The acrylic lens of a robot's outdoor warning lamp, 86 x 192 mm with 14 mm corners, is held by four M3 screws at ±36 and ±89 mm from its centre, whose heads mustn't bear on the acrylic. A frame is wanted that spreads their force round the lens's edge and leaves the lit field, 44 x 136 mm in the middle, in full view, in sun, rain and grit; 200 a year.

The screw heads need a hard, weatherproof face, so the frame is 2 mm stainless 304, cut by laser and polished. It needs no paint that the heads could chip.

Outside it follows the lens. Inside, a window of 76 x 182 leaves a border 5 mm wide and stands at least 16 mm clear of the lit field on every side.

The screws sit in the corners, and they set the window's shape. With corners parallel to the outside, a radius of 9 mm, the 3.4 mm holes would break into the window. I round the window's corners to 18 mm instead. That leaves 2.9 mm of metal inside each hole and 2.4 mm outside it, and puts the broadest part of the frame under the screw heads.

The model, in CadQuery:

```python
"""Lamp bezel."""

import cadquery as cq

SIDES = (-1, 1)
CLEAR = {3: 3.4, 4: 4.5, 5: 5.5, 8: 9}  # clearance holes, ISO 273 medium


def grid(dx, dy):
    """The corners of a rectangle about the origin."""
    return [(i * dx / 2, j * dy / 2) for i in SIDES for j in SIDES]


LAMP = (86, 192, 18)
LAMP_R = 14
LAMP_SCREWS = grid(72, 178)
BEZEL_T = 2


def rounded(size, radius):
    return cq.Sketch().rect(size[0], size[1]).vertices().fillet(radius)


bezel = (
    cq.Workplane("XY")
    .placeSketch(rounded(LAMP, LAMP_R))
    .extrude(BEZEL_T)
    .faces(">Z")
    .workplane(origin=(0, 0, 0))
    .placeSketch(rounded((LAMP[0] - 10, LAMP[1] - 10), LAMP_R + 4))
    .cutThruAll()
    .pushPoints(LAMP_SCREWS)
    .hole(CLEAR[3])
)

result = bezel
```
